- The standing core of a drone's outrunner motor: holds stator and bearings, and bolts to the pod.
- Datum: the pod lid's top face, on the motor axis; heights up.
- Lid: a 40.3 mm hole, 2 mm deep. Four M4 screws come up at (±11, ±35.5) and end 6 mm high. A slot for three leads, 29.4 mm wide, runs in from -x to 29.8 mm from the axis.
- Bearings 15 × 32 × 9 mm: the lower from 7 to 16 mm, the upper from 29 to 38 mm. A 2 mm wave washer, a 2.8 mm spacer and a 1.2 mm circlip for a 32 mm bore sit under the lower one.
- Stator: bore 50 mm, from 10 to 36 mm; coils start 31 mm from the axis and 7 mm high.
- Spinning bell: bore 101 mm, from 3 mm up. Shaft flange: underside at 41 mm.
- 265 N up through the upper bearing; 11 N m.
- Cooling air enters from below. 360 a year.

Both bearings must be in line, so they share one 32 mm bore, cut in one chucking. The part is turned from 6061.

The upper bearing bears against a lip 2 mm thick at the top of the post, which takes the 265 N. The lower one stays free to slide, and its wave washer pushes it up. A groove near the foot holds the circlip. Outside, the post is 50 mm for the stator, with a 56 mm shoulder that sets its height and stays inside the coils.

The flange is 90 mm across and 5 mm thick. That leaves 2 mm under the coils, and a ring 5.5 mm wide inside the bell for cooling air. A 40 mm pilot, 1.7 mm deep, centres it in the lid, and four M4 threads take the screws.

A milled notch, 29 mm wide and open to the rim, lets the leads down. Bearing and stator seats are masked when it is anodised.

The part in OpenSCAD (millimetres):

```openscad
// Motor base. z = 0 lies 58 mm below the pod lid's top face.

$fn = 96;
eps = 0.01;

HOUSING_Z = 56;
BASE_SCREWS = [for (x = [-11, 11], y = [-35.5, 35.5]) [x, y]];   // from below, through the lid
LID_T = 2;
PHASE_NOTCH = [-30, 29, 6.5];
BEARING_D = 32;
BEARING_W = 9;
BASE_Z = HOUSING_Z + LID_T;
BASE_D = 90;   // air enters between the base and the bell's skirt
BASE_T = 5;
BASE_PILOT = [40, 1.7];
POST_SEAT_D = 50;
STATOR_Z = 68;
CIRCLIP_Z = BASE_Z + 1;
CIRCLIP_GROOVE = [33.7, 1.3];
BEARING_Z = [65, 87];
LIP_Z = BEARING_Z[1] + BEARING_W;

// A rounded rectangle between two stations.
module span(x, width, radius) {
    offset(r = radius) offset(delta = -radius)
        translate([x[0], -width / 2]) square([x[1] - x[0], width]);
}

// Revolves (radius, height) points about z.
module spin(profile) {
    rotate_extrude($fn = 240) polygon(profile);
}

SEAT_R = BEARING_D / 2 + 0.01;   // H7: the upper bearing is bonded in, the lower one slides
BASE_TOP = LIP_Z + 2;
BASE_FOOT = BASE_Z - BASE_PILOT[1];
BASE_PROFILE = [
    [SEAT_R + 0.5, BASE_FOOT],
    [BASE_PILOT[0] / 2 - 0.5, BASE_FOOT],
    [BASE_PILOT[0] / 2, BASE_FOOT + 0.5],
    [BASE_PILOT[0] / 2, BASE_Z],
    [BASE_D / 2 - 0.5, BASE_Z],
    [BASE_D / 2, BASE_Z + 0.5],
    [BASE_D / 2, BASE_Z + BASE_T],
    [POST_SEAT_D / 2 + 3, BASE_Z + BASE_T],
    [POST_SEAT_D / 2 + 3, STATOR_Z],
    [POST_SEAT_D / 2 - 0.02, STATOR_Z],
    [POST_SEAT_D / 2 - 0.02, BASE_TOP - 1],
    [POST_SEAT_D / 2 - 1, BASE_TOP],
    [SEAT_R - 1.5, BASE_TOP],
    [SEAT_R - 1.5, LIP_Z],
    [SEAT_R, LIP_Z],
    [SEAT_R, BASE_FOOT + 0.5]
];
BASE_TAP_D = 4;
BASE_NOTCH = [-BASE_D, PHASE_NOTCH[0]];   // for the phase leads

difference() {
    spin(BASE_PROFILE);

    translate([0, 0, CIRCLIP_Z])
        cylinder(d = CIRCLIP_GROOVE[0], h = CIRCLIP_GROOVE[1], $fn = 240);

    translate([0, 0, BASE_Z - eps])
        linear_extrude(BASE_T + 2 * eps)
            span(BASE_NOTCH, PHASE_NOTCH[1], PHASE_NOTCH[2]);

    for (spot = BASE_SCREWS)
        translate([spot[0], spot[1], BASE_Z - eps])
            cylinder(d = BASE_TAP_D, h = BASE_T + 2 * eps);
}
```
